We need the outer shell of a forearm prosthesis, 100 a year, each for one wearer. It joins the hand's wrist to the cup that holds the stump. Distances run from the wrist end, along the axis.

- Wrist: a ring 40 mm across and 20.3 long is bonded in, its front face at 1.2. Parts 36 across must pass in front of it.
- Stump cup, put in from the elbow end: four ribs, 75.4 across at 148 and 77.9 at 156; a collar 85.9 across at 208. Four 2.2 mm screws hold it at 202, on the diagonals.
- On the back at 42: a snap-in switch for a 20 mm hole in a 1.8 mm panel, bezel 23.
- On the back at 90: a battery box 32.6 x 44.6, corners 3.2, flange 35 x 58, with two 2.2 mm tapping screws 25.8 either side of its centre.

Load: 45 N, either pulling along the arm or sideways 80 mm in front of the wrist. Sweat and daily knocks.

Every shell fits one arm, so a mould would serve once. It is printed in PETG, standing on end with supports.

The shell is a cone with a 1.8 mm wall, about 45 mm across at the wrist and 90 at the mouth, 208 long. The wall suits the switch's clips. The sideways load gives 45 N x 170 mm = 7.7 N m at the battery box. A plain ring there has a section modulus of π x 30² x 1.8 = 5100 mm³, so 1.5 MPa. The window raises that, but it stays low.

The wrist ring goes in from inside, into a 40.4 mm seat with room for glue. It stops behind a 1.2 mm lip with a 37.4 mm bore, so a pull bears on the lip as well as on the bond.

Switch and box need flat ground on a round shell. The bezel needs 2.6 mm of depth and gets 3; the flange needs 5.9 toward the wrist, where the shell is narrower, and gets 6. On the ramps at the flats' ends the wall is thinner than 1.8, down to 1.1 mm on the elbow side of the box. The box's screws bite in bosses 3.6 mm deep.

CAD program (CadQuery, mm):

```python
"""Socket shell. Origin on the axis at the wrist end; z points toward the hand, so the brief's distances are negative z here. The back faces +y."""

import math
import cadquery as cq

LAMINATION_D = 40
LAMINATION_END = -21.5
SOCKET_CORNERS = ((22.3, 0), (32.1, -100, 300), (44.5, -178, 120), (45, -208))  # radius, z and blend of the shell's outside
SOCKET_WALL, SOCKET_LIP, LIP_BORE = 1.8, 1.2, 37.4
SWITCH_Z, SWITCH_FLAT, SWITCH_HOLE, BOX_Z, BOX_FLAT = -42, 3, 20, -90, 6  # each stands on a flat that is sunk so deep
FLAT_STEPS = (-26, -30, -54, -60, -120, -128)  # z of the flats' ends and of their ramps
PRINT_PLAY = 0.25
LINER_SCREW_Z = -202
SPOT_FACE = 0.3
BATTERY, PACK_R, BOX_WALL, BOX_SCREW = (30, 42, 14), 2, 1.2, 25.8
SIDES = (-1, 1)


def turned(*corners):
    """A solid turned about z from an outline through corners (radius, z) or (radius, z, blend)."""
    sketch = cq.Sketch().polygon([c[:2] for c in (*corners, corners[0])])
    for a, b, radius in (c for c in corners if len(c) == 3):
        sketch = sketch.vertices(cq.selectors.NearestToPointSelector((a, b, 0))).fillet(radius).reset()
    return cq.Workplane("XZ").placeSketch(sketch).revolve(360, (0, 0, 0), (0, 1, 0))


def cone_at(corners, z):
    """Radius and slope of a turned outline at z, without its blends."""
    (r0, z0, *_), (r1, z1, *_) = next(pair for pair in zip(corners, corners[1:]) if z >= pair[1][1])
    return r0 + (r1 - r0) * (z - z0) / (z1 - z0), math.atan2(r1 - r0, z0 - z1)


def on_cone(corners, angle, z, sunk):
    """A plane under the face of a turned outline: its z points outward and its y toward the wrist."""
    radius, slope = cone_at(corners, z)
    c, s = math.cos(math.radians(angle)), math.sin(math.radians(angle))
    normal = cq.Vector(math.cos(slope) * c, math.cos(slope) * s, math.sin(slope))
    return cq.Plane(cq.Vector(radius * c, radius * s, z) - normal * sunk, cq.Vector(-s, c, 0), normal)


SWITCH, BOX = on_cone(SOCKET_CORNERS, 90, SWITCH_Z, SWITCH_FLAT), on_cone(SOCKET_CORNERS, 90, BOX_Z, BOX_FLAT)
BOX_SCREWS = [(0, s * BOX_SCREW) for s in SIDES]
BOX_SIZE = [size + 2 * BOX_WALL + 0.2 for size in BATTERY[:2]]
DIAGONALS = (45, 135, 225, 315)
LINER_SCREWS = [on_cone(SOCKET_CORNERS, angle, LINER_SCREW_Z, SPOT_FACE) for angle in DIAGONALS]
SHELL_END, TAPPING_HOLE = SOCKET_CORNERS[-1][1], 1.9


def back_flats(deeper):
    """What is cut off the shell's back for the switch and the battery box."""
    depths = (-1, SWITCH_FLAT, SWITCH_FLAT, BOX_FLAT, BOX_FLAT, -4)
    foot = on_cone(SOCKET_CORNERS, 90, 0, deeper)
    corners = [foot.toWorldCoords((0, z, -depth)).toTuple()[1:] for z, depth in zip(FLAT_STEPS, depths)]
    return (
        cq.Workplane("YZ", origin=(-50, 0, 0))
        .polyline([(50, corners[0][1]), *corners, (50, corners[-1][1])])
        .close()
        .extrude(100)
    )


seat, (wrist_r, _), *blends, mouth = LAMINATION_D / 2 + 0.2, *SOCKET_CORNERS

boss = cq.Solid.makeCone(3, 6, 2 * SOCKET_WALL, cq.Vector(0, 0, -2 * SOCKET_WALL))
bosses = cq.Workplane(BOX).pushPoints(BOX_SCREWS).eachpoint(lambda loc: boss.moved(loc), True)
room = turned(
    (0, 0),
    (LIP_BORE / 2, 0),
    (LIP_BORE / 2, -SOCKET_LIP),
    (seat, -SOCKET_LIP),
    (seat, LAMINATION_END + 1),
    (cone_at(SOCKET_CORNERS, LAMINATION_END - 3)[0] - SOCKET_WALL, LAMINATION_END - 3),
    *[(r - SOCKET_WALL, *rest) for r, *rest in (*blends, mouth)],
    (0, SHELL_END),
).cut(back_flats(SOCKET_WALL))
for cone in bosses.vals():
    room = room.cut(cq.Workplane(obj=cone))

box_openings = (
    cq.Sketch()
    .rect(*[size + 2 * PRINT_PLAY for size in BOX_SIZE])
    .vertices()
    .fillet(PACK_R + BOX_WALL)
    .reset()
    .push(BOX_SCREWS)
    .circle(TAPPING_HOLE / 2)
    .reset()
)
shell = (
    turned(
        (0, 0),
        (wrist_r - 1.1, 0),
        (cone_at(SOCKET_CORNERS, -1.6)[0], -1.6, 2),
        *blends,
        (*mouth, 0.8),
        (0, SHELL_END),
    )
    .cut(back_flats(0))
    .cut(room)
    .cut(cq.Workplane(SWITCH).circle(SWITCH_HOLE / 2).extrude(5, both=True))
    .cut(cq.Workplane(BOX).placeSketch(box_openings).extrude(-4 * SOCKET_WALL))
)
for screw in LINER_SCREWS:
    shell = shell.cut(cq.Workplane(screw).circle(1.3).extrude(4, both=True))
    shell = shell.cut(cq.Workplane(screw).circle(2.4).extrude(2))

result = shell
```
